- Takes 100 A from the bronze hinge of a fuse cutout to a wire clamp behind it.
- Datum: the hinge bolt's axis, at the hinge's flat underside.
- Hinge: one M10 bolt from below. Contact leaves leave 34 mm of width at the front, and a 2 mm step crosses the seat 14.5 mm ahead of the bolt.
- Clamp: bears on an upright face 31.5 mm behind the datum. It is held by an M10 carriage bolt with a 10 mm square neck, entering from the front, 31 mm below the seat. The clamp's ears are 34 mm apart.
- The bolt must not turn while its nut is tightened from behind.
- Wire pull: 200 N in any direction, at most 53 mm from the middle of the hinge bolt's hole.
- Open air and rain. Yearly need: 20,000.

Half-hard ETP copper strip, 32 x 5 mm, does the whole job. It fits between the leaves and between the clamp's ears with 1 mm to spare on each side. Its 160 mm² carries 100 A at about 0.6 A/mm², so it stays cool.

The strip is stamped flat and bent down behind the hinge bolt. Inside radii are 5 mm, one thickness, so the copper doesn't crack, and both holes stay clear of the bends.

The hinge bolt gets an 11 mm round hole. The clamp bolt gets an 11 mm square one, which grips its neck while the nut is turned. The front edge ends 14 mm ahead of the hinge bolt, half a millimetre short of the step, so the terminal can't swivel.

A 200 N pull bends it most across the round hole: 200 × 53 / 87.5 mm³ = 121 MPa, which half-hard copper stands. Below the clamp the strip turns forward again into a short foot. Tin keeps the joints sound in rain.

The part in FreeCAD (millimetres):

```python
"""Bottom terminal."""

import FreeCAD as App
import Part
from FreeCAD import Vector

BOLT_HOLE = 11
BOLT_EDGE = 14
STRAP_W = 32
BRACKET_T, BRACKET_CORNER, BRACKET_X, SQUARE = 5, 2.5, -29, 11
LOW_BRACKET_PATH, LOW_CLAMP_Z = [(BOLT_EDGE, -BRACKET_T / 2), (BRACKET_X, -BRACKET_T / 2, 5), (BRACKET_X, -55, 5), (-3, -56.5)], -31


def strap(path, t, corner, width=STRAP_W):
    """A bent strip with rounded corners."""
    middle = [Vector(p[0], 0, p[1]) for p in path]
    directions = [(b - a).normalize() for a, b in zip(middle, middle[1:])]
    normals = [Vector(-d.z, 0, d.x) for d in directions]  # towards the inside of the bends
    offsets = [normals[0] * (t / 2)]
    offsets += [(a + b) * (t / 2 / (1 + a.dot(b))) for a, b in zip(normals, normals[1:])]
    offsets.append(normals[-1] * (t / 2))
    inner = [p + o for p, o in zip(middle, offsets)]
    outer = [p - o for p, o in zip(middle, offsets)]

    outline = Part.makePolygon(inner + outer[::-1] + inner[:1])
    part = Part.Face(outline).extrude(Vector(0, width, 0))
    part.translate(Vector(0, -width / 2, 0))

    for i in range(1, len(path) - 1):
        for point, radius in ((inner[i], path[i][2]), (outer[i], path[i][2] + t)):
            bend = [e for e in part.Edges if e.CenterOfMass.distanceToPoint(point) < 1e-3]
            part = part.makeFillet(radius, bend)

    # the short edges of the two ends
    ends = [e for e in part.Edges
            if abs(e.Length - t) < 1e-4
            and min(e.CenterOfMass.distanceToPoint(Vector(p.x, y, p.z))
                    for p in (middle[0], middle[-1]) for y in (-width / 2, width / 2)) < 1e-3]
    return part.makeFillet(corner, ends)


path = LOW_BRACKET_PATH
clamp_z = LOW_CLAMP_Z

bracket = strap(path, BRACKET_T, BRACKET_CORNER)
bracket = bracket.cut(Part.makeCylinder(BOLT_HOLE / 2, 2 * BRACKET_T, Vector(0, 0, -BRACKET_T)))
neck = Part.makeBox(BRACKET_T, SQUARE, SQUARE,
                    Vector(BRACKET_X - BRACKET_T / 2, -SQUARE / 2, clamp_z - SQUARE / 2))
bracket = bracket.cut(neck)  # for the neck of an ISO 8678 M10 bolt

result = bracket.removeSplitter()
Part.show(result)
```
